Each foot of a toy robot has a small motor, and this gear goes on its shaft. With two feet, that makes 200,000 a year.

The inner face of the gear case's lid is the datum.
- The shaft is knurled, 2.0 mm across, and stands 7.8 mm into the case. It runs at up to 12,500 rpm and gives at most 4 mN m when stalled. The gear must not turn on it.
- It drives a moulded wheel of 28 teeth, module 0.5, 20° pressure angle, with its profile shifted inward by 0.35 of the module. That wheel is 2.5 mm wide, starts 1 mm from the datum, and its axis lies 9.5 mm from the shaft's.

The case is greased and closed. The first stage makes most of a drive's noise, so the gear should run quietly. It is fitted by hand press before the case is shut.

A centre distance of 9.5 mm with 28 teeth of module 0.5 leaves 10 teeth for the pinion. Ten plain teeth would be undercut at the root. Shifting the profile outward by 0.35 of the module thickens them and matches the wheel's shift, so the distance holds. The roots are rounded.

The load is small: 4 mN m at 2.5 mm radius is 1.6 N. Acetal carries it, runs quietly against a moulded wheel and needs little grease. The gear is injection moulded, with teeth and bore in the same mould half so that they stay concentric.

It is 4 mm long and sits 0.3 mm off the lid, so it overlaps the wheel by 0.7 mm or more at each side, and fitting errors don't cost tooth width. The bore is 1.96 mm, a press fit on the knurled shaft, with a 2.4 mm lead-in. About 1 mm of wall remains between bore and tooth root.

CAD program (FreeCAD, mm):

```python
"""Pinion. z = 0 is its end toward the lid, 0.3 mm from the lid's inner face; the shaft enters there."""

import math
import FreeCAD as App
import Part
from FreeCAD import Vector

PRESS = 0.04
PINION_TEETH, SHIFT, BACKLASH = 10, 0.35, 0.1
TRAIN = [(0.5, 28, 2.5), (0.5, 28, 2.5), (0.5, 28, 3.5), (0.6, 24, 6)]  # from the motor on: module, teeth and width of each stage's wheel
PINION_L = 4
MOTOR_SHAFT = 2


def polar(radius, angle):
    return Vector(radius * math.cos(math.radians(angle)), radius * math.sin(math.radians(angle)), 0)


def gear_outline(module, teeth):
    """Involute teeth at 20 degrees with rounded roots, one of them on +x. A pinion is shifted outward, a wheel inward."""
    shift, pitch = SHIFT if teeth == PINION_TEETH else -SHIFT, module * teeth / 2
    base, tip, root = pitch * math.cos(math.radians(20)), pitch + module * (0.95 + shift), pitch - module * (1.25 - shift)

    def involute(r):
        a = math.acos(min(base / r, 1))
        return math.degrees(math.tan(a) - a)

    def half(r):
        thickness = module * (math.pi / 2 + 2 * shift * math.tan(math.radians(20))) - BACKLASH / 2
        return math.degrees(thickness / (2 * pitch)) + involute(pitch) - involute(r)

    foot = root + 0.35 * module
    radii = [foot, (max(foot, base) + tip) / 2, tip]
    edges = []
    for k in range(teeth):
        up, down, onward = [[polar(r, 360 * (k + step) / teeth + way * half(r)) for r in radii]
                            for step, way in ((0, -1), (0, 1), (1, -1))]
        edges.append(Part.Arc(*up).toShape())
        edges.append(Part.LineSegment(up[-1], down[-1]).toShape())
        edges.append(Part.Arc(*down[::-1]).toShape())
        edges.append(Part.Arc(down[0], polar(root, 360 * (k + 0.5) / teeth), onward[0]).toShape())
    return Part.Face(Part.Wire(edges))


pinion = gear_outline(TRAIN[0][0], PINION_TEETH).extrude(Vector(0, 0, PINION_L))
lead_in = Part.makeCone((MOTOR_SHAFT + 0.4) / 2, (MOTOR_SHAFT - PRESS) / 2, 0.3)
bore = Part.makeCylinder((MOTOR_SHAFT - PRESS) / 2, PINION_L - 0.3, Vector(0, 0, 0.3))
pinion = pinion.cut(lead_in.fuse(bore))

result = pinion
Part.show(result)
```
